This base carries a phone stand used indoors. Positions are from its front edge and centre line; right is as seen from the front.

- Backrest foot: 150 wide, centred, 37 to 55.7 mm back. Four 6 x 35 dowels (20 and 60 either side) and two countersunk 4 x 40 screws (40 either side) rise into it, square to the top, 48.5 back. The dowels end flush below; the backrest's holes for them are 18.5 deep and need 1 mm spare.
- A push on the backrest pulls each dowel with 415 N.
- Two 6 x 30 pegs, 48 back and 82 either side, stand 18 proud below.
- An 8 mm deep strip is glued along the front edge.
- A 12.5 x 6.5 plug hangs through, 17 right of centre: 29 to 32 back at the top, 2.9 further forward for every 10 mm down.
- Behind the foot: glasses 150 x 50, wallet 115 x 90, coins.
- Limits: 280 x 220 mm, 0.45 kg. 2,000 a year.

The dowels settle the thickness. At 35 long, with at most 17.5 in the backrest, they need at least 17.5 mm of base, so I take 18 mm planed board. In pine the base weighs about 0.4 kg; oak would be near 0.6.

Glasses and wallet need 140 mm behind the foot. A length of 245 gives 189, with room for coins. A width of 190 comes out of one 200 mm board, grain front to back, with no glue-up.

The plug's diagonal is 14.1, so the cable hole is 19. Its centre, 27.5 back, suits the plug's path from top to underside. Both rims are eased for the cable.

Peg holes are blind, 12 deep, and leave 6 mm under the deck. Dowel holes go through, and screw holes are countersunk to 9 so that 8 mm heads sink. All are square to the board, so the router cuts them from below in one set-up.

Edges are eased by 1.5, except on top under the strip, where they stay square for a tight seam.

CAD program (OpenSCAD, mm):

```openscad
// Base.

$fn = 96;

BOARD = 18;
EDGE_R = 1.5; // eased edges
BASE_L = 245;
BASE_W = 190;
BASE_CORNER_R = 2;
CABLE_D = 19; // passes a USB-C plug body, 12.5 x 6.5
CABLE_X = 27.5; // under the phone's plug
CABLE_Y = -17; // minus y is to the right, seen from the front
CABLE_RIM_R = 1;
LIP_T = 8;
BACK_X = 37; // the foot's front edge on the base
DOWEL_D = 6;
PEG_X = 48;
PEG_Y = 82;
PEG_DEPTH = 12;
ROW_BACK = 11.5; // behind the foot's front edge, so that 3 mm of wood stay round each hole
DOWEL_Y = [-60, -20, 20, 60];
SCREW_HEAD_D = 8;
SCREW_Y = [-40, 40];
SCREW_SUNK = 0.5;
CLEARANCE_D = 4.5;
PEG_SPOTS = [for (y = [-PEG_Y, PEG_Y]) [PEG_X, y]];
DOWEL_SPOTS = [for (y = DOWEL_Y) [BACK_X + ROW_BACK, y]];
SCREW_SPOTS = [for (y = SCREW_Y) [BACK_X + ROW_BACK, y]];
COUNTERSINK_D = SCREW_HEAD_D + 2 * SCREW_SUNK;
EPS = 0.01;

// Upright post with eased ends, one for each corner of the board
module corner_post() {
    rotate_extrude()
        intersection() {
            offset(r = EDGE_R)
                offset(delta = -EDGE_R)
                    translate([-BASE_CORNER_R, 0])
                        square([2 * BASE_CORNER_R, BOARD]);
            square([BASE_CORNER_R, BOARD]);
        }
}

module board() {
    hull()
        for (x = [BASE_CORNER_R, BASE_L - BASE_CORNER_R], s = [-1, 1])
            translate([x, s * (BASE_W / 2 - BASE_CORNER_R), 0])
                corner_post();
}

// The edges stay square where the lip sits
module lip_seat() {
    translate([0, 0, BOARD - EDGE_R])
        hull() {
            for (s = [-1, 1])
                translate([BASE_CORNER_R, s * (BASE_W / 2 - BASE_CORNER_R), 0])
                    cylinder(r = BASE_CORNER_R, h = EDGE_R);
            translate([BASE_CORNER_R, -BASE_W / 2, 0])
                cube([LIP_T - BASE_CORNER_R, BASE_W, EDGE_R]);
        }
}

// Cable hole, with a rounded rim at both ends
module cable_hole() {
    rim_x = CABLE_D / 2 + CABLE_RIM_R;
    step = 360 / $fn;
    translate([CABLE_X, CABLE_Y, 0])
        rotate_extrude()
            polygon(concat(
                [[0, -EPS], [rim_x, -EPS]],
                [for (a = [270 : -step : 180])
                    [rim_x + CABLE_RIM_R * cos(a), CABLE_RIM_R + CABLE_RIM_R * sin(a)]],
                [for (a = [180 : -step : 90])
                    [rim_x + CABLE_RIM_R * cos(a), BOARD - CABLE_RIM_R + CABLE_RIM_R * sin(a)]],
                [[rim_x, BOARD + EPS], [0, BOARD + EPS]]
            ));
}

module screw_hole() {
    translate([0, 0, -EPS]) {
        cylinder(d = CLEARANCE_D, h = BOARD + 2 * EPS);
        // 90 degree countersink
        cylinder(r1 = COUNTERSINK_D / 2 + EPS, r2 = 0, h = COUNTERSINK_D / 2 + EPS);
    }
}

difference() {
    union() {
        board();
        lip_seat();
    }

    cable_hole();

    // Peg, dowel and screw holes from below
    for (p = PEG_SPOTS)
        translate([p[0], p[1], -EPS])
            cylinder(d = DOWEL_D, h = PEG_DEPTH + EPS);
    for (p = DOWEL_SPOTS)
        translate([p[0], p[1], -EPS])
            cylinder(d = DOWEL_D, h = BOARD + 2 * EPS);
    for (p = SCREW_SPOTS)
        translate([p[0], p[1], 0])
            screw_hole();
}
```
